This is the horizontal circle of a theodolite, read to 1 minute of arc outdoors; 100 are needed a year. Heights are from the top of the 40 mm flange that carries it, which has a 23.97 mm spigot and three M3 screws coming up at radius 16.5 mm (90, 210 and 330°); above turns a plate of radius 68 mm, its underside at 6.25 mm, with verniers at its edge whose faces lie at 7 mm and whose 30 spaces cover 14.5°. A clamp pinches the circle at heights 2 and 7 mm outside radius 73.5 mm, its heel passing at 76.2 mm and its guiding lip running underneath from radius 69.7 to 73.1 mm, up to 3.2 mm; a post with a 3.97 mm stem swivels at radius 53.7 mm, 209°, on a seat 1.4 mm thick, with a 6 mm spring and screw head above that must stay under the plate.

The verniers fix the scale: 720 half-degree lines, since 30 vernier spaces over 29 of them give single minutes. I cut them 0.04 mm deep with a 60° cutter, which makes them 0.046 mm wide.

The piece is turned from a brass disc. Rim, floor and 24 mm bore are cut in one chucking, so the lines can be centred on the bore. The floor lies at 6 mm, 0.25 mm under the plate, and the rim stands 1 mm higher, level with the verniers and 0.1 mm outside them.

The hub is 6 mm thick out to radius 58 mm, where the screws and the post need depth. Beyond that the underside steps up to the clamp's 2 mm height, which saves weight. A groove 4 mm wide and 1.5 mm deep guides the clamp's lip all round. The post's 4 mm hole opens into a 6.1 mm well that hides its spring and screw. The outside diameter is 152 mm, 0.2 mm inside the heel.

The part in CadQuery (millimetres):

```python
"""Limb. Heights are from the floor inside its rim, 6 mm above the top of the flange that carries it."""

from math import cos, radians, sin, tan
import cadquery as cq

ARM_ANGLES = (90, 210, 330)
OUTER_SCREW_R = 16.5
LIMB_BORE = 24
LIMB_R = 76
LIMB_T = 4
LIMB_HUB_R = 58
LIMB_HUB_T = 6
RIM_H, SCALE_GAP = 1, 0.1  # the divided rim and the verniers' ledges lie in one plane, so far apart
GROOVE_R, GROOVE_W, GROOVE_DEPTH = 71.5, 4, 1.5  # guides the lower jaw
PLATE_R = 68
DIVISION = 0.5
TICK_DEPTH = 0.04
TICK_ANGLE = 60
TICKS = (2, 3, 4.5)  # half degree, degree, five degrees
SWIVEL_D = 4
SWIVEL_WELL_D = 6.1
POST_SEAT = 1.4
LOWER_ARM_R = 47
LOWER_REACH = 26


def polar(r, angle):
    return r * cos(radians(angle)), r * sin(radians(angle))


def scale_marks(start, count, step, r, way, lengths=TICKS):
    """Angle, inner and outer radius of each tick."""
    sizes = [lengths[2] if k % 10 == 0 else lengths[1] if k % 2 == 0 else lengths[0] for k in range(count)]
    return [(start + k * step, *sorted((r, r + way * size))) for k, size in enumerate(sizes)]


def ticks(marks, z, depth=TICK_DEPTH):
    """V-grooves in a plane."""
    half_width = 2 * depth * tan(radians(TICK_ANGLE / 2))
    grooves = []
    for angle, inner, outer in marks:
        groove = (
            cq.Workplane("YZ", origin=(inner, 0, z))
            .polyline([(-half_width, depth), (0, -depth), (half_width, depth)])
            .close()
            .extrude(outer - inner)
            .rotate((0, 0, 0), (0, 0, 1), angle)
        )
        grooves.append(groove.val())
    return cq.Workplane(obj=cq.Compound.makeCompound(grooves))


LIMB_MARKS = scale_marks(0, round(360 / DIVISION), DIVISION, PLATE_R - 0.3, 1)
LOWER_POST = (-LOWER_ARM_R, -LOWER_REACH)
OUTER_SCREWS = [polar(OUTER_SCREW_R, a) for a in ARM_ANGLES]


def limb_blank():
    return (
        cq.Workplane("XZ")
        .polyline([
            (LIMB_BORE / 2, -LIMB_HUB_T),
            (LIMB_HUB_R, -LIMB_HUB_T),
            (LIMB_HUB_R + 1.5, -LIMB_T),
            (LIMB_R, -LIMB_T),
            (LIMB_R, RIM_H),
            (PLATE_R + SCALE_GAP, RIM_H),
            (PLATE_R + SCALE_GAP, 0),
            (LIMB_BORE / 2, 0),
        ])
        .close()
        .revolve(360, (0, 0, 0), (0, 1, 0))
        .edges("%CIRCLE")
        .edges(cq.selectors.RadiusNthSelector(-1))
        .fillet(0.5)
    )


groove = (
    cq.Workplane("XY", origin=(0, 0, -LIMB_T))
    .circle(GROOVE_R + GROOVE_W / 2)
    .circle(GROOVE_R - GROOVE_W / 2)
    .extrude(GROOVE_DEPTH)
)

limb = (
    limb_blank()
    .cut(groove)
    .copyWorkplane(cq.Workplane("XY"))
    .pushPoints(OUTER_SCREWS)
    .hole(3)
    # The post's hole, and the well for its spring and screw, sunk from the limb's floor.
    .copyWorkplane(cq.Workplane("XY"))
    .pushPoints([LOWER_POST])
    .cboreHole(SWIVEL_D, SWIVEL_WELL_D, LIMB_HUB_T - POST_SEAT)
)

result = limb.cut(ticks(LIMB_MARKS, RIM_H))
```
